At 1,750 rpm this shaft takes a motor's torque, 8.1 N m and 20 at a loaded start, to a 30-tooth bronze wheel at 10:1, against 4,500 N of thrust either way. Along its axis from the wheel's axis, in mm, the motor's 22.225 shaft with its 4.76 key reaches from -118 to -64; two 35 x 62 x 18 taper roller bearings have their cups' backs at -80 and 64.5, face to face; and a 33 seal runs between -94.5 and -87.5. The wheel asks for a right-hand thread of 8.21 axial pitch and 17° lead angle; its teeth reach to 10.4 from the worm's axis, its gaps end at 15.9, and backlash must be 0.1 to 0.3. The shop makes 4,000 a year and has no thread grinder.

Ten to one on 30 teeth means three starts. Without a thread grinder, the thread has to be finished before hardening, so the steel is 31CrMoV9. Nitriding distorts it little, and the flanks are only polished afterwards.

The shaft is turned from bar in one piece with a hollow end. Its 22.24 mm bore lets the motor's shaft slide in, and the wall over the keyway is still 2.8 mm thick. A 27.5 mm relief at the keyway's end gives the slotting tool's chips room.

The thread's 30.6 mm outside leaves 0.6 mm to the wheel's gaps, and its 18.4 mm root leaves 1.2 mm to the wheel's teeth. The grooves are 0.25 mm wider than half the pitch, for backlash. An 18 mm neck at each end lets the threading tool run out.

Collars of 41 mm pass the thrust to the bearings' cones. The bearing seats are ground to 35.018 mm, with undercuts at the shoulders.

The model, in CadQuery:

```python
"""Worm shaft. It lies along z, with 0 at the wheel's axis and the motor's end at -z; names in _Y are places along z."""

import math
import cadquery as cq

CHAMFER, LEAD_IN, LEAD_IN_ANGLE = 0.5, 1, 30
UNDERCUT_R, UNDERCUT_DEPTH, UNDERCUT_W = 1, 0.2, 2.5  # DIN 509 E 1 x 0.2 at each ground shoulder
MODULE = 2.5
STARTS = 3
LEAD_ANGLE, PRESSURE_ANGLE, BACKLASH = 17, 20, 0.25
WORM_D, WORM_ROOT_D, THREAD_L = 30.6, 18.4, 46
AXIAL_PITCH = math.pi * MODULE / math.cos(math.radians(LEAD_ANGLE))
LEAD = STARTS * AXIAL_PITCH
FLANK = math.atan(math.tan(math.radians(PRESSURE_ANGLE)) / math.cos(math.radians(LEAD_ANGLE)))
WORM_PITCH_D = LEAD / math.pi / math.tan(math.radians(LEAD_ANGLE))
GROOVE_ROOT_W = AXIAL_PITCH / 2 + BACKLASH - (WORM_PITCH_D - WORM_ROOT_D) * math.tan(FLANK)
REAR_Y = 75
WORM_BEARING_BORE, WORM_BEARING_W = 35, 18  # 32007
WORM_SEAT_D = WORM_BEARING_BORE + 0.018
SHIM_T = 1
QUILL_Y, QUILL_D, QUILL_BORE, QUILL_DEPTH = -113, 33, 22.24, 55
QUILL_KEY_W, QUILL_KEY_TO = 4.8, 13.45
RELIEF_D, RELIEF_W, QUILL_DRILL = 27.5, 4, 21
NECK_D, NECK_R = 18, 3
COLLAR_D, COLLAR_L, REAR_COLLAR_L = 41, 6, 3  # the shoulders that the cones ask for
SEAL_SUNK = 0.5
END_CAP_W = 7
BORE_CLIP_T = 2
FRONT_CUP_Y, CLIP_BACK_Y = -80, REAR_Y - SEAL_SUNK - END_CAP_W
REAR_CUP_Y = CLIP_BACK_Y - BORE_CLIP_T - SHIM_T
FRONT_SEAT_Y, REAR_SEAT_Y = FRONT_CUP_Y + WORM_BEARING_W, REAR_CUP_Y - WORM_BEARING_W
CENTRE_D, CENTRE_PILOT, CENTRE_DEPTH = 8.5, 4, 7.4


def slope(degrees):
    return math.tan(math.radians(degrees))


def step_up(d, z, way=1, edge=CHAMFER, angle=45):
    """The chamfered start of a diameter at z, which runs on along way."""
    return [(d - 2 * edge * slope(angle), z), (d, z + way * edge)][::way]


def mouth(d, z, way=1, edge=CHAMFER, angle=45):
    """The same for a bore."""
    return [(d + 2 * edge * slope(angle), z), (d, z + way * edge)][::way]


def undercut(d, z, way):
    """The rounded relief at a shoulder, whose seat runs on along way."""
    floor = d - 2 * UNDERCUT_DEPTH
    return [(floor, z, UNDERCUT_R), (floor, z + way * (UNDERCUT_W - UNDERCUT_DEPTH / slope(15))), (d, z + way * UNDERCUT_W)][::way]


def centre_hole(z, way):
    """From the axis out to a shaft's end at z; the shaft runs on along way."""
    cone, point = (CENTRE_D - CENTRE_PILOT) / 2 / slope(30), CENTRE_PILOT / 2 * slope(20)
    return [(0, z + way * (CENTRE_DEPTH + point)), (CENTRE_PILOT, z + way * CENTRE_DEPTH), (CENTRE_PILOT, z + way * cone), (CENTRE_D, z)][::way]


THREAD_CONE, NECK_CONE = (WORM_D - NECK_D) / 2, (COLLAR_D - NECK_D) / 2
FRONT_UNDERCUT, REAR_UNDERCUT = undercut(WORM_SEAT_D, FRONT_SEAT_Y, -1), undercut(WORM_SEAT_D, REAR_SEAT_Y, 1)
WORM_FRONT = [*step_up(QUILL_D, QUILL_Y, 1, LEAD_IN, LEAD_IN_ANGLE), (QUILL_D, FRONT_CUP_Y - 2), (WORM_SEAT_D, FRONT_CUP_Y), *FRONT_UNDERCUT, *step_up(COLLAR_D, FRONT_SEAT_Y)]
WORM_MIDDLE = [(COLLAR_D, FRONT_SEAT_Y + COLLAR_L), (NECK_D, FRONT_SEAT_Y + COLLAR_L + NECK_CONE, NECK_R),
               (NECK_D, -THREAD_L / 2, NECK_R), (WORM_D, THREAD_CONE - THREAD_L / 2), (WORM_D, THREAD_L / 2 - THREAD_CONE), (NECK_D, THREAD_L / 2, NECK_R),
               (NECK_D, REAR_SEAT_Y - REAR_COLLAR_L - NECK_CONE, NECK_R), (COLLAR_D, REAR_SEAT_Y - REAR_COLLAR_L)]
WORM_REAR = [*step_up(COLLAR_D, REAR_SEAT_Y, -1), *REAR_UNDERCUT, *step_up(WORM_SEAT_D, REAR_CUP_Y, -1, LEAD_IN, LEAD_IN_ANGLE)]


def turned(profile):
    """A body of revolution about z, from its corners."""
    points = [(d / 2, z) for d, z, *_ in profile]
    section = cq.Sketch().polygon([*points, points[0]])
    for d, z, radius in (corner for corner in profile if len(corner) == 3):
        section = section.vertices(cq.selectors.NearestToPointSelector((d / 2, z, 0))).fillet(radius).reset()
    return cq.Workplane("XZ").placeSketch(section).revolve()


def helical(section, lead, turns):
    """A solid that winds about z, from its section's corners (r, z) at each of the turns."""
    faces = []
    for turn in turns:
        edges = [cq.Wire.makeHelix(lead, lead, r, center=cq.Vector(0, 0, z + turn * lead)).Edges()[0] for r, z in section]
        faces += [cq.Face.makeRuledSurface(a, b) for a, b in zip(edges, edges[1:] + edges[:1])]
    for end in (turns[0], turns[-1] + 1):
        corners = [cq.Vector(r, 0, z + end * lead) for r, z in section]
        faces.append(cq.Face.makeFromWires(cq.Wire.makePolygon(corners, close=True)))
    return cq.Solid.makeSolid(cq.Shell.makeShell(faces))


depth = (WORM_D - WORM_ROOT_D) / 2 + 0.5
wide = GROOVE_ROOT_W / 2 + depth * math.tan(FLANK)
groove = helical(  # one start
    [(WORM_ROOT_D / 2, -GROOVE_ROOT_W / 2), (WORM_ROOT_D / 2 + depth, -wide), (WORM_ROOT_D / 2 + depth, wide), (WORM_ROOT_D / 2, GROOVE_ROOT_W / 2)],
    LEAD,
    (-1, 0),
)
grooves = cq.Compound.makeCompound(
    [groove.moved(cq.Location((0, 0, 0), (0, 0, 1), 360 / STARTS * start)) for start in range(STARTS)]
)

worm = turned([(0, QUILL_Y), *WORM_FRONT, *WORM_MIDDLE, *WORM_REAR, *centre_hole(REAR_CUP_Y, -1)])

bottom = QUILL_Y + QUILL_DEPTH
quill_bore = turned([(0, QUILL_Y), *mouth(QUILL_BORE, QUILL_Y), (QUILL_BORE, bottom - RELIEF_W), (RELIEF_D, bottom - RELIEF_W), (RELIEF_D, bottom),
                     (QUILL_DRILL, bottom), (QUILL_DRILL, bottom + 1), (0, bottom + 1 + QUILL_DRILL / 2 * slope(20))])
keyway = cq.Workplane("XY", origin=(0, 0, QUILL_Y)).box(QUILL_KEY_TO, QUILL_KEY_W, QUILL_DEPTH - RELIEF_W, centered=(False, True, False))

result = worm.cut(quill_bore).cut(keyway).cut(grooves, clean=False)
```
